A gear pin in our servo has to stand almost directly above the motor pinion, so it cannot be seated in the deck. Design the piece that holds it.

Datum: the pin's axis and the floor of the deck recess; +x points to the neighbouring gear.
- Recess: round-ended, 16 mm in y, 8 mm in x, 1.2 mm deep.
- Motor pinion: at x = −0.6, 4.44 mm across, from 0.7 to 2.7 mm high.
- Driven wheel: at x = 9.0, 15.96 mm across, from 1.45 to 2.45 mm high.
- Pin bush: 4.02 mm across, 1.8 mm long, pressed in, top at 5.4 mm.
- Motor screws: two M1.6 at x = −0.6, y = ±5.5, heads 3.2 mm across.
- A turning cup surrounds the part from 2.85 mm up: bore 8.2 mm, roof at 5.55 mm.

The bush takes up to 25 N sideways. 50,000 a year, inside a greased gearbox.

The pin needs a stiff post with a hollow foot, so this is a tower on a flange, milled from aluminium 6061-T6. The underside, with its hollows and screw holes, is milled first. The part then stands on that face while tower, flange outline and bush seat are cut in one set-up, which keeps the pin square to the deck.

The flange is 15.97 × 7.97 mm and 1.2 mm thick. It locates in the recess and finishes flush with the deck. The two motor screws pass through it, so they clamp motor and bridge together.

The tower is 7.7 mm across, 0.25 mm clear of the turning cup all round, and 5.2 mm high. The bush stands 0.2 mm above it, so the gear runs on bronze.

Below, a 4.8 mm chamber clears the motor pinion, and a 16.4 mm arc opens one side for the driven wheel. Both are 2.9 mm high. That leaves a C-shaped foot and 0.7 mm of metal between the chamber and the bush seat.

The part in FreeCAD (millimetres):

```python
"""Bridge. Carries the outer pin's bush over the motor pinion; its flange fits the deck's recess. Origin under the outer pin."""

import math
import FreeCAD as App
import Part
from FreeCAD import Vector

BOTTOM_H = 3.7
MIDDLE_H = 19.9
SEAM = 0.4
M1_6 = 1.6
CLEAR = {M1_6: 1.8}
LEAD_IN = 0.3


def stage(module, pinion, wheel):
    return (module, pinion), (module, wheel)


def centres(pinion, wheel):
    module, teeth = pinion
    return module * (teeth + wheel[1]) / 2


PINION_M, WHEEL_A = stage(0.3, 12, 52)
PINION_B, WHEEL_C = stage(0.4, 10, 35)
PINION_C, WHEEL_OUT = stage(0.5, 10, 33)
OUTPUT_X = 9.9
CENTRE_X = OUTPUT_X - centres(PINION_C, WHEEL_OUT)
OUTER_X = CENTRE_X - centres(PINION_B, WHEEL_C)
MOTOR_X = CENTRE_X - centres(PINION_M, WHEEL_A)
PLAY = 0.03
BUSH_D = 4
BUSH_L = 1.8
BUSH_PROUD = 0.2
MOTOR_SCREW_PITCH = 11
DECK_RISE = 1.4
BRIDGE_L, BRIDGE_W, BRIDGE_T = 16, 8, 1.2
TOWER_D, TOWER_H, CHAMBER_D, CHAMBER_H, WINDOW_D = 7.7, 5.2, 4.8, 2.9, 16.4
MIDDLE_Z = BOTTOM_H + SEAM
DECK_Z = MIDDLE_Z + MIDDLE_H + DECK_RISE
BRIDGE_Z = DECK_Z - BRIDGE_T
OUTER_BUSH_Z = BRIDGE_Z + TOWER_H + BUSH_PROUD - BUSH_L
MOTOR_SCREWS = [(MOTOR_X, y * MOTOR_SCREW_PITCH / 2) for y in (1, -1)]


def bridge_flange():
    r = (BRIDGE_W - PLAY) / 2
    end = (BRIDGE_L - PLAY) / 2
    y = end - r
    edges = [
        Part.LineSegment(Vector(r, -y, 0), Vector(r, y, 0)).toShape(),
        Part.Arc(Vector(r, y, 0), Vector(0, end, 0), Vector(-r, y, 0)).toShape(),
        Part.LineSegment(Vector(-r, y, 0), Vector(-r, -y, 0)).toShape(),
        Part.Arc(Vector(-r, -y, 0), Vector(0, -end, 0), Vector(r, -y, 0)).toShape(),
    ]
    return Part.Face(Part.Wire(edges))


def lead_in(d, z, into, angle=45):
    """The chamfer at a bore's mouth; into is +1 if the bore runs up from there."""
    flare = LEAD_IN * math.tan(math.radians(angle))
    return Part.makeCone(d / 2 + flare, d / 2, LEAD_IN, Vector(0, 0, z), Vector(0, 0, into))


bridge = bridge_flange().extrude(Vector(0, 0, BRIDGE_T))
bridge = bridge.fuse(Part.makeCylinder(TOWER_D / 2, TOWER_H)).removeSplitter()
bridge = bridge.cut(Part.makeCylinder(BUSH_D / 2, BUSH_L, Vector(0, 0, OUTER_BUSH_Z - BRIDGE_Z)))
bridge = bridge.cut(lead_in(BUSH_D, TOWER_H, -1))
for x, d in ((MOTOR_X, CHAMBER_D), (CENTRE_X, WINDOW_D)):
    bridge = bridge.cut(Part.makeCylinder(d / 2, CHAMBER_H, Vector(x - OUTER_X, 0, 0)))
for x, y in MOTOR_SCREWS:
    bridge = bridge.cut(Part.makeCylinder(CLEAR[M1_6] / 2, TOWER_H, Vector(x - OUTER_X, y, 0)))

result = bridge.removeSplitter()
Part.show(result)
```
